The floor of a hose-proof outdoor battery cabinet is welded between 1.5 mm side sheets 597 apart; it runs from the back sheet, whose inner face is 1.5 off the wall and whose bends have a 1.5 inner radius, to the door seal, which needs a flat face 293.5 from the wall and 18 above the underside. At the front each side sheet ends in a rain channel 22.2 wide, from 270.5 to 293.5 off the wall, which the floor's front meets in a welded mitre. A gland plate of 540 x 170 seals against it from below, centred 107 from the wall, with fourteen M5 weld nuts of 8 mm pilot (52, 156 and 260 either side of the plate's centre, 75 before and behind it, and one at each end between), while cable locknuts 37 across corners reach up through it on centres 230 from the middle and 42 before and behind. A threshold plate rests at its front, 22.2 above the underside, tubes carry the batteries across it, and 1,000 are needed a year.

I take DC01 of 1.52, laser-cut and folded, because it matches the side sheets it is welded to.

The locknuts settle the opening. They reach 230 + 18.5 = 248.5 from the middle and 60.5 before and behind, so 500 x 130 clears them and leaves a 20 mm border over the plate's edge. The fourteen 8 mm holes run along the middle of that border, on all four sides, so the plate is held down all round.

At the front the sheet folds up, forward and down. The level part carries the threshold at 22.2, and the 8 mm lip gives the door seal its face with the drain path outside it. The rear corners are rounded to 1.5 to enter the back sheet's bends. The floor is coated with the welded shell, the nuts' threads and seats masked.

The model, in FreeCAD:

```python
"""Floor. x = 0 is the cabinet's middle, y = 0 the door's face, with the wall at y = 300, and z = 0 the underside."""

from math import cos, tan
import FreeCAD as App
import Part
from FreeCAD import Vector

T, R = 1.52, 1.5
FOLD = T + R
NUT_PILOT = (8, 1.4)
WIDTH = 600
DEPTH = 300
FACE_Y = 28
GASKET_GAP = 5
TUBE_W = 22.225
RIM, LIP, LIP_Y = TUBE_W, 8, T + GASKET_GAP  # rain channel round the opening
WALL_X, BACK_Y = WIDTH / 2 - T, DEPTH - T
GLAND_Y, GLAND_OPENING, GLAND_BORDER, GLAND_R = 193, (500, 130), 20, 8
GLAND_STEPS = ((GLAND_OPENING[0] + GLAND_BORDER) / 5, (GLAND_OPENING[1] + GLAND_BORDER) / 2)
GLAND_SCREWS = [((i - 2.5) * GLAND_STEPS[0], j * GLAND_STEPS[1]) for i in range(6) for j in (-1, 0, 1) if j or i in (0, 5)]  # along all four sides


def folded(path, t, r, normal):
    """The section of a sheet t thick, bent at the corners of its middle line with the inner radius r."""
    ways = [(b - a).normalize() for a, b in zip(path, path[1:])]
    half = [normal.cross(w) * (t / 2) for w in ways]
    sides = []
    for side in (1, -1):
        edges = []
        last = path[0] + half[0] * side
        for k, corner in enumerate(path[1:-1]):
            angle = ways[k].getAngle(ways[k + 1]) / 2
            setback = (r + t / 2) * tan(angle)
            inward = (ways[k + 1] - ways[k]).normalize()
            centre = corner + inward * ((r + t / 2) / cos(angle))
            start = corner - ways[k] * setback + half[k] * side
            end = corner + ways[k + 1] * setback + half[k + 1] * side
            middle = centre - inward * start.distanceToPoint(centre)
            edges.append(Part.LineSegment(last, start).toShape())
            edges.append(Part.Arc(start, middle, end).toShape())
            last = end
        edges.append(Part.LineSegment(last, path[-1] + half[-1] * side).toShape())
        sides.append(edges)
    first_cap, last_cap = [Part.LineSegment(path[k] + half[k], path[k] - half[k]).toShape() for k in (0, -1)]
    return Part.Face(Part.Wire(sides[0] + [last_cap] + sides[1][::-1] + [first_cap]))


def channel(half, side):
    """The middle line of the rain channel, from its lip to the wall that stands half from the cabinet's middle."""
    corners = [(RIM - LIP, LIP_Y), (RIM - T / 2, LIP_Y), (RIM - T / 2, FACE_Y), (T / 2, FACE_Y)]
    return [(side * (half - inset), y + T / 2) for inset, y in corners]


def corner_seam():
    """The weld between a side's channel and the roof's or floor's, as distances from the outer faces of that side and of the roof or floor."""
    return [(FOLD, 0), (FOLD, FOLD), (RIM - FOLD, RIM - FOLD), (RIM, RIM - FOLD)]  # drawn without the bead that fills the reliefs at the bends


def end_wall(up):
    """Roof (up = 1) or floor (-1), with its outer face at z = 0: it lies between the body's walls."""
    line = [Vector(-WALL_X, y, z) for z, y in channel(0, up)] + [Vector(-WALL_X, BACK_Y, -up * T / 2)]
    wall = folded(line, T, R, Vector(1, 0, 0)).extrude(Vector(2 * WALL_X, 0, 0))
    back_corners = [e for e in wall.Edges if abs(e.CenterOfMass.y - BACK_Y) < 0.01 and e.Length < 2 * T]
    wall = wall.makeFillet(R, back_corners)
    for sx in (1, -1):
        outline = [(0, 0), *corner_seam(), (RIM, RIM), (0, RIM), (0, 0)]
        points = [Vector(sx * (WIDTH / 2 - u), FACE_Y + FOLD, -up * v) for u, v in outline]
        wall = wall.cut(Part.Face(Part.makePolygon(points)).extrude(Vector(0, -FACE_Y, 0)))
    return wall


floor = end_wall(-1)

opening = Part.makeBox(*GLAND_OPENING, T, Vector(-GLAND_OPENING[0] / 2, GLAND_Y - GLAND_OPENING[1] / 2, 0))
opening = opening.makeFillet(GLAND_R, [e for e in opening.Edges if e.Length < 2 * T])
screws = [Part.makeCylinder(NUT_PILOT[0] / 2, T, Vector(x, GLAND_Y + y, 0)) for x, y in GLAND_SCREWS]
floor = floor.cut([opening] + screws)

result = floor
Part.show(result)
```
